Each drive wheel of a mobile robot is pressed down by a lockable gas strut, and one of these parts carries each end of it. The strut's eye is 10 mm wide and turns on a shoulder screw of 8 mm diameter with an 11 mm long M6 thread; its barrel is 22 mm across and must clear the steel sheet behind it by at least 4 mm. One end of the strut belongs to a 4.76 mm chassis wall and the other to a 7.94 mm swing arm, with their faces in one plane, and the same part should serve both. When the parked robot stretches its arm, the locked strut puts up to 1,000 N square to the screw. The yearly need is 100.

One turned steel post fits both sheets. A 12 mm spigot, 4.76 mm long, drops into a 12.2 mm hole: it ends flush in the thin wall and leaves a recess for weld in the thicker arm. S235 welds readily to both.

The body stands 12 mm off the sheet. With half the eye's width, the strut's axis is 17 mm out, so its barrel clears the sheet by 17 - 11 = 6 mm.

At the sheet the load bends the post with 1,000 x 17 = 17,000 N mm. The weakest section is the 12 mm spigot round its M6 hole: with a modulus of about 159 mm³ it sees 107 MPa, less than half of S235's yield.

The thread runs right through, 16.8 mm, so the screw's 11 mm never bottoms. It is tapped after welding, when heat can no longer distort it.

The model, in FreeCAD:

```python
"""Spring post."""

import FreeCAD as App
import Part
from FreeCAD import Vector

WALL_T = 4.76
STRUT_EYE = 18
SPRING_POST, POST_SPIGOT = 12, 12
Z = Vector(0, 0, 1)


def half_section(points):
    """The face of a round piece, from corners (radius, z)."""
    corners = [Vector(r, 0, z) for r, z in points]
    return Part.Face(Part.makePolygon(corners + corners[:1]))


def welded_pin_section(d, spigot, length, t):
    return [(0, -t), (spigot / 2 - 1, -t), (spigot / 2, 1 - t), (spigot / 2, 0), (d / 2, 0), (d / 2, length - 0.6), (d / 2 - 0.6, length), (0, length)]


SPRING_POST_SECTION = welded_pin_section(STRUT_EYE, POST_SPIGOT, SPRING_POST, WALL_T)
SPRING_POST_THREAD = Part.makeCylinder(6 / 2, SPRING_POST + WALL_T, Z * SPRING_POST, Z * -1)

post = half_section(SPRING_POST_SECTION).revolve(Vector(0, 0, 0), Z, 360)
post = post.cut(SPRING_POST_THREAD)

result = post
Part.show(result)
```
